- Job: shut the hand hole in the round base of a welding robot. Fitters reach through it to tie the cable loops inside.
- Opening: 112 wide, 84 high, corners of 12 radius, in a flat machined frame at least 14 broad.
- Four M5 threads, 10 deep, at ±61 across and ±47 up from the opening's centre.
- Takes a kick of about 500 N at its middle.
- Spatter and dust outside, moving cables inside, so nothing may stand into the opening.
- Opened only for cable service; bare hands handle it then.
- 900 a year.

A flat plate is enough, since the frame is flat and nothing may reach inward. It is 138 × 110, which laps the opening by 13 all round and stays on the frame. Four 5.5 holes take the M5 screws, with 8 mm from each hole's centre to the edge.

Steel sheet of 4 mm is stiff enough to need no bent rim: 500 N in the middle of a 112 × 84 field bends it by less than 0.1 mm. Cold-rolled DC01 as a rule ends at 3 mm, so the sheet is hot-rolled DD11, pickled so that no scale lies under the paint. With no bend, the part is one laser cut.

The corners have a radius of 6. Tumbling takes the burr off every edge, because hands hold the cover during service. Paint then protects it from the shop's air.

CAD program (build123d, mm):

```python
"""Drum cover."""

import math
from collections import namedtuple
from build123d import *

def grid_of(us, vs):
    return [(u, v) for u in us for v in vs]


def box_of(u0, u1, v0, v1, r):
    return [(u0, v0, r), (u1, v0, r), (u1, v1, r), (u0, v1, r)]


LEAD_IN = 0.5
CLEAR = {3: 3.4, 4: 4.5, 5: 5.5, 6: 6.6, 8: 9, 10: 11, 12: 13.5}
PANEL_T = 4
DRUM_SCREWS = grid_of((-61, 61), (-47, 47))


def outline(corners):
    """A face from corners (u, v) or (u, v, radius)."""
    points, ends, edges = [Vector(c[0], c[1]) for c in corners], [], []
    for k, p in enumerate(points):
        r = corners[k][2] if len(corners[k]) > 2 else 0
        a, b = (points[k - 1] - p).normalized(), (points[(k + 1) % len(points)] - p).normalized()
        half = math.acos(max(-1, min(1, a.dot(b)))) / 2
        ends.append((p + a * (r / math.tan(half)), p + (a + b).normalized() * (r / math.sin(half) - r), p + b * (r / math.tan(half))) if r else (p, None, p))
    for (first, middle, last), following in zip(ends, ends[1:] + ends[:1]):
        if middle is not None:
            edges.append(Edge.make_three_point_arc(first, middle, last))
        if (following[0] - last).length > 1e-6:
            edges.append(Edge.make_line(last, following[0]))
    face = Face(Wire(edges))
    return face if face.normal_at().Z > 0 else -face


def prism(plane, corners, start, end, edge=0):
    with BuildPart() as body:
        extrude(plane.offset(start) * outline(corners), end - start, dir=plane.z_dir)
        if edge:
            levels = body.edges().group_by(Axis(plane.origin, plane.z_dir))
            fillet(levels[0] + levels[-1], edge)
    return body.part


def revolved(corners, place=Location()):
    with BuildPart() as body:
        revolve(Plane.XZ * outline(corners), Axis.Z)
    return body.part.moved(place)


def cutter(cut):
    """What one feature takes away."""
    r, depth = cut.size if cut.kind == "face" else cut.size / 2, cut.depth
    if cut.kind == "face":
        return prism(Plane.XY, cut.size, 0, cut.lift)
    if cut.kind == "spigot":
        return revolved([(cut.cored / 2 - LEAD_IN, 0), (cut.cored / 2, -LEAD_IN), (cut.cored / 2, -depth), (r, -depth), (r, 0)])
    mouth = [(r + LEAD_IN, 0), (r, -LEAD_IN)] if cut.fit else [(r, cut.lift)]
    floor = [(0, -depth)]
    if cut.kind == "tap" and not cut.through:
        floor = [(r - cut.pitch / 2, -depth), (r - cut.pitch / 2, -depth - 2 * cut.pitch), (0, -depth - 2 * cut.pitch)]
    return revolved([(0, mouth[0][1]), *mouth, (r, -depth), *floor])


def machine(cuts):
    """Takes the features from the part that is being built."""
    if cuts:
        add([tool.moved(mouth) for cut in cuts for tool in [cutter(cut).solid()] for mouth in cut.mouths], mode=Mode.SUBTRACT)


def sheet(corners, thickness, holes=(), windows=()):
    """A flat blank. holes: (diameter, spots); windows: outlines."""
    with BuildPart() as blank:
        with BuildSketch():
            add(outline(corners))
            for d, spots in holes:
                with Locations(*spots):
                    Circle(d / 2, mode=Mode.SUBTRACT)
            for window in windows:
                add(outline(window), mode=Mode.SUBTRACT)
        extrude(amount=thickness)
    return blank.part


Flat = namedtuple("Flat", "corners thickness holes windows cuts", defaults=((), (), ()))
DRUM_COVER = Flat(box_of(-69, 69, -55, 55, 6), PANEL_T, [(CLEAR[5], DRUM_SCREWS)])
sizes = DRUM_COVER

with BuildPart() as piece:
    add(sheet(*sizes[:4]))
    machine(sizes.cuts)

result = piece.part
```
